Around each thumb stick of a toy remote the flat face sinks into a dish 34 mm across, and a pale trim piece should frame its edge. The face is 1.6 mm thick with two 1.4 mm through holes, 19 mm either side of the stick's axis. With the stick fully over in a corner, its thumb pad comes down to 3.5 mm above the face at a radius of about 17 mm. Thumbs rub over the piece in play, but it carries no other load; 200,000 a year.

As trim it has to look clean, sit centred and feel smooth. It is a flat ring, moulded in coloured ABS so that it needs no paint, and glued to the face.

The bore matches the dish at 34 mm, and the outside is 42 mm, which leaves a 4 mm band that covers both holes. It is 1.4 mm thick, so the tilted thumb pad passes about 2 mm above it.

Both upper edges are rounded by 0.7 mm where thumbs rub. Two pins of 1.3 mm enter the holes and centre the ring while the glue sets. They are 1.4 mm long, 0.2 mm short of the inner face, so nothing sticks into the case.

The part in CadQuery (millimetres):

```python
"""Stick ring."""

import cadquery as cq

REMOTE_WALL = 1.6
RING_D, RING_BORE, RING_T, RING_PINS = 42, 34, 1.4, 19

inner, outer = RING_BORE / 2, RING_D / 2
ring = (
    cq.Workplane("XZ")
    .polyline([(inner, 0), (outer, 0), (outer - 0.1, RING_T), (inner + 0.1, RING_T)])
    .close()
    .revolve(360, (0, 0, 0), (0, 1, 0))
    .faces(">Z")
    .edges()
    .fillet(0.7)
)
pins = (
    cq.Workplane("XY")
    .polarArray(RING_PINS, 0, 360, 2)
    .circle(1.3 / 2)
    .extrude(-REMOTE_WALL + 0.2)
)

result = ring.union(pins)
```
